- One fixed axle carries two belt idlers, one on each side of a small aluminium block.
- Datum: the axle's middle.
- Block: 6 mm thick, centred on the datum, with a reamed Ø4 hole.
- Idlers: each turns on ball bearings round a steel sleeve, bore 4, length 11.2, which stands against the block. Sleeves must slide on by hand and be kept from coming off.
- The whole set goes through a window 34 mm high, with the axle upright in it.
- Load: up to 280 N across the axle at the middle of one sleeve, 8.6 mm from the datum, from a belt that turns through 90° there.
- The axle itself does not turn. Dry indoor air.
- One per robot arm, 200 a year.

The load hangs 5.6 mm outside the block. On a 4 mm pin that makes 280 × 5.6 / 6.2 = 253 MPa, which would bend a soft stainless pin such as 303. I take 420 and harden it, which leaves a wide margin.

The sleeves have a 4 mm bore and must slide on, so the pin is ground to Ø3.98 after hardening.

Each sleeve ends 14.2 mm from the middle. There a groove, Ø3.2 × 0.7 mm, takes an E-clip. The clips hold both idlers and, through them, the axle, so the block needs no set screw. The grooves lie outside the loaded length and do not weaken it.

Beyond each groove 1.1 mm of pin is left to back the clip. Overall length is then 32 mm, which passes the 34 mm window with 1 mm at each end. Ends and grooves are turned while the steel is soft, with a 0.3 mm chamfer to lead the sleeves on.

The part in OpenSCAD (millimetres):

```openscad
// Idler axle.

$fn = 96;

IDLER_SLEEVE = 11.2;
IDLER_BORE = 4;
ECLIP_GROOVE = 3.2;
ECLIP_GROOVE_W = 0.7;
AXLE_D = IDLER_BORE - 0.02;  // hardened and ground, to slide through the idlers' sleeves
TONGUE_H = 6;
AXLE_L = 32;
CHAMFER = 0.3;

start = TONGUE_H / 2 + IDLER_SLEEVE;
r = AXLE_D / 2;

// Upper half of the section, as [radius, height]
half = [
    [r, start],
    [ECLIP_GROOVE / 2, start],
    [ECLIP_GROOVE / 2, start + ECLIP_GROOVE_W],
    [r, start + ECLIP_GROOVE_W],
    [r, AXLE_L / 2 - CHAMFER],
    [r - CHAMFER, AXLE_L / 2],
    [0, AXLE_L / 2]
];

module axle() {
    rotate_extrude()
        polygon(concat(
            half,
            [for (i = [len(half) - 1 : -1 : 0]) [half[i][0], -half[i][1]]]
        ));
}

axle();
```
